Two of these form the sides of a robot's forearm, which joins an elbow to a wrist 400 mm away. At each end a stub axle sits on the outer face, with a 12 mm pilot and a 40 mm flange that has four M4 threads on a 29 mm circle; a rope drum 47 mm across turns 1 mm from the inner face at the same place. Measured from the elbow, cross-ties with M3 threads meet the inner face at 95 and 320 mm, 9 mm either side of the centre line, and a cover is held by M3 screws at 60, 200 and 340 mm on it. Plate and cover together have 10.5 mm before the upper arm's plate. One axle can bring in 20.6 N m at the elbow; weight counts, the arm works outdoors, and 40 are needed a year.

The screws for the axles must come from inside, where the drum leaves 1 mm. So they are countersunk, and that sets the thickness: an M4 countersink is 2.3 mm deep, which a 2 mm plate couldn't hold. I take 4 mm.

The outline is two 30 mm radii joined by straight edges, 460 × 60 mm, laser cut from 6061-T6. That surrounds the 40 mm flanges.

The load bends the plate edgewise, where it is strong, so two slots of 82 × 34 mm come out of the middle and save about 55 g a plate. Beside them 13 mm stays above and below, and 20.6 N m gives about 10 MPa. The web between the slots carries the middle cover screw.

The part is symmetrical about its centre line, so the same piece serves left and right. It is black anodised for the weather.

The part in CadQuery (millimetres):

```python
"""Forearm plate."""

import math
import cadquery as cq

CLEAR = {2.5: 2.9, 3: 3.4, 4: 4.5, 5: 5.5, 6: 6.6}
SUNK_HEAD = 2.24  # ISO 10642 head over its thread
FOREARM = 400
FORE_T = 4
FORE_R = 30
AXLE_PCD = 29
AXLE_PILOT = 12
RIB_SCREWS = (-9, 9)
FORE_RIBS = (95, 320)
FORE_WINDOWS = [(106, 188), (212, 294)]
FORE_COVER_SCREWS = [(60, 0), (200, 0), (340, 0)]


def ring(diameter, count, start=0):
    """Points on a bolt circle."""
    return [(diameter / 2 * math.cos(a), diameter / 2 * math.sin(a)) for a in (math.radians(start + 360 * k / count) for k in range(count))]


def shifted(at, points):
    return [(at[0] + x, at[1] + y) for x, y in points]


def rib_holes(ribs):
    return [(s, y) for s in ribs for y in RIB_SCREWS]


def axle_screws(s):
    return shifted((s, 0), ring(AXLE_PCD, 4, 45))


plate = cq.Workplane("XY").pushPoints([(FOREARM / 2, 0)]).slot2D(FOREARM + 2 * FORE_R, 2 * FORE_R)
for start, end in FORE_WINDOWS:
    plate = plate.pushPoints([((start + end) / 2, 0)]).slot2D(end - start, 34)
for points, d in [([(0, 0), (FOREARM, 0)], AXLE_PILOT), (rib_holes(FORE_RIBS), CLEAR[3]), (FORE_COVER_SCREWS, 3)]:
    plate = plate.pushPoints(points).circle(d / 2)
plate = plate.extrude(FORE_T)

# countersunk from the underside
plate = (
    plate.faces("<Z")
    .workplane(origin=(0, 0, 0))
    .pushPoints(axle_screws(0) + axle_screws(FOREARM))
    .cskHole(CLEAR[4], SUNK_HEAD * 4 + 0.2, 90)
)

result = plate
```
